On the nose of a robotic mower a camera looks forward from a small hood. The bezel is the front of that hood. Datum: the joint plane with the hood, forward positive; heights from the hood's foot.

- The hood's outline at the joint is 69.4 wide at height 0 and 50 wide at height 50, with sharp upper corners; the two are glued.
- Camera board: front face 9 behind the joint, held by two 2.9 mm thread-forming screws at ±10 from the middle, height 9.
- Lens: axis at height 26, tip 2.5 ahead of the joint, 140 degrees of view sideways.
- A 1 mm cover glass is glued in front of the lens.
- LEDs at height 43.5 shine through a diffusing strip 44 x 4.4 x 1.5.
- Sun, rain and hosing.
- 150,000 a year.

ASA stands the sun, and the piece is moulded opening front to back, so its window, strip seat and bosses need no slides. It is 9 mm deep, with walls of 2.5 mm round the joint and in the face, and has the hood's outline at the joint. It is 69.4 mm wide at the foot, where 68 mm would leave the hood 0.7 mm proud on each side. Its upper corners are rounded by only 0.5 mm there, which leaves the hood's sharp corners 0.15 mm proud; a radius of 4 mm would leave them 1.2 mm proud.

The face is set back 2.5 mm between a brow and a foot, which shield the glass from knocks. The window is 44 mm wide at its foot and 39 mm at its top. Seen from the lens's tip, its edges lie about 20 mm to each side and 4 mm ahead. That is 79 degrees from the axis, more than the 70 the lens needs. The window's front edge is bevelled. The glass is glued behind the face, 0.5 mm ahead of the lens.

The brow has a seat 1.5 mm deep for the light strip, with a narrower slot behind it that lets the LEDs through and leaves a rim to glue to. Two bosses 15.5 mm long reach from the foot's floor back past the joint to the camera board.

Cored no deeper than the face, brow and foot would be 5 mm thick, twice the wall, and would sink and cool slowly. So the foot is cored 2.5 mm deeper up to height 11, which leaves 2.5 mm. The bosses' screw holes reach down to its floor, so that no solid plug is left behind the front. The brow is cored 1 mm deeper from height 39.5 up, which leaves 2.5 mm behind the strip's seat; only the narrow lip round the seat is thicker, up to 4 mm from front to back, and the edges where brow and foot slope to the face, up to 5 mm.

The model, in CadQuery:

```python
"""Camera bezel, in the mower's coordinates: forward is -y, the joint with the hood lies at y = -141 and the hood's foot at z = 196."""

import math
import cadquery as cq

THIN = 2.5
DRAFT = 1
FINE_DRAFT = 0.6  # ribs, bosses and bores
SMALL = (2.9, 2.3, 3.3, 6.2)
FOIL = 1.5
HOOD_Z = (196, 246)
JOINT_HALF = (34.7, 25)  # half the hood's width at the joint, at its foot and its top
HOOD_SEAM_Y = -141
HOOD_FRONT_Y = -150
WINDOW_Z = (212, 230)
WINDOW_HALF = (22, 19.5)
STRIP_Z, STRIP_SIZE = 239.5, (44, 4.4)  # the light strip on the brow
Y, Z = cq.Vector(0, 1, 0), cq.Vector(0, 0, 1)


def slope(angle):
    return math.tan(math.radians(angle))


def peg(at, way, d, length, draft=FINE_DRAFT):
    """A drafted round, d across at its start; it narrows along way, or widens if the draft is negative."""
    return cq.Solid.makeCone(d / 2, d / 2 - length * slope(draft), length, cq.Vector(*at), way)


def outline(points, radii):
    """A closed polygon in the XZ plane with rounded corners."""
    wire = cq.Workplane("XZ")
    for k, (p, r) in enumerate(zip(points, radii)):
        a, b = (points[k - 1] - p).normalized(), (points[(k + 1) % len(points)] - p).normalized()
        half = a.getAngle(b) / 2
        start = p + a * (r / math.tan(half))
        wire = wire.lineTo(start.x, start.y) if k else wire.moveTo(start.x, start.y)
        if r:
            middle = p + (a + b).normalized() * (r / math.sin(half) - r)
            end = p + b * (r / math.tan(half))
            wire = wire.threePointArc((middle.x, middle.y), (end.x, end.y))
    return wire.close().val()


def widened(points, by):
    """A polygon that runs anticlockwise, with each side moved outward."""
    points = [cq.Vector(*p) for p in points]
    normals = [(b - a).cross(Z).normalized() for a, b in zip(points, points[1:] + points[:1])]
    return [p + (m + n) * (by / (1 + m.dot(n))) for p, m, n in zip(points, normals[-1:] + normals, normals)]


def stack(shape, levels):
    """A solid through levels of (height, growth) of the outline shape(growth); its heights are -y."""
    return cq.Solid.makeLoft([shape(grow).moved(cq.Location((0, -height, 0))) for height, grow in levels], True)


def trapezoid(half, z):
    return [(half[0], z[0]), (half[1], z[1]), (-half[1], z[1]), (-half[0], z[0])]


def camera_window(grow):
    return outline(widened(trapezoid(WINDOW_HALF, WINDOW_Z), grow), [4 + grow] * 4)


def bezel_outline(grow):
    r = min(0.5 - grow, 1)  # nearly sharp at the joint, like the hood's corners
    return outline(widened(trapezoid(JOINT_HALF, HOOD_Z), grow), [0, r, r, 0])


def strip_outline(grow):
    w, h = STRIP_SIZE[0] / 2, STRIP_SIZE[1] / 2
    return outline(widened(trapezoid((w, w), (STRIP_Z - h, STRIP_Z + h)), grow), [h - 0.2 + grow] * 4)


def make_camera_bezel():
    back, face, front = -HOOD_SEAM_Y, -HOOD_FRONT_Y - 2.5, -HOOD_FRONT_Y
    bezel = cq.Workplane(obj=stack(bezel_outline, [(back, 0), (front - 3, -0.5), (front - 1, -1.4), (front, -3.4)]))
    # The face lies back between a brow and a foot
    recess = (
        cq.Workplane("YZ")
        .polyline([(-face, WINDOW_Z[0] - 2), (-face, WINDOW_Z[1] + 3), (-front - 1, WINDOW_Z[1] + 7), (-front - 1, WINDOW_Z[0] - 5)])
        .close()
        .extrude(50, both=True)
    )
    bezel = bezel.cut(recess)
    # The room behind the face goes deeper into brow and foot, which would else be twice the wall
    room = (
        cq.Workplane("YZ")
        .polyline([
            (-back + 1, HOOD_Z[0]),
            (-back + 1, HOOD_Z[1]),
            (-front + FOIL + THIN, HOOD_Z[1]),
            (-front + FOIL + THIN, STRIP_Z - 3.9),
            (-face + THIN, STRIP_Z - 4),
            (-face + THIN, WINDOW_Z[0] - 5),
            (-front, WINDOW_Z[0] - 5.2),
            (-front, HOOD_Z[0]),
        ])
        .close()
        .extrude(50, both=True)
        .intersect(cq.Workplane(obj=stack(bezel_outline, [(back, -THIN), (front - THIN, -THIN - 0.7)])))
    )
    bezel = bezel.cut(room)
    bezel = bezel.cut(cq.Workplane(obj=stack(camera_window, [(face - THIN, 0), (face - 1, 0), (face + 0.5, 0.8)])))
    # Seat of the light strip, and the slot behind it
    seat = stack(strip_outline, [(front - FOIL, 0.1), (front, 0.1 + FOIL * slope(DRAFT))])
    slot = stack(strip_outline, [(face - THIN, -0.9 - (front - face + THIN) * slope(DRAFT)), (front, -0.9)])
    bezel = bezel.cut(cq.Workplane(obj=seat)).cut(cq.Workplane(obj=slot))
    for x in (-10, 10):
        boss = peg((x, -front + 2, WINDOW_Z[0] - 7), Y, SMALL[3], 16)  # its first 0.5 lies in the foot's floor
        bore = peg((x, -front + 18, WINDOW_Z[0] - 7), Y * -1, SMALL[1], 15.5)
        bezel = bezel.union(cq.Workplane(obj=boss)).cut(cq.Workplane(obj=bore))
    return bezel


result = make_camera_bezel()
```
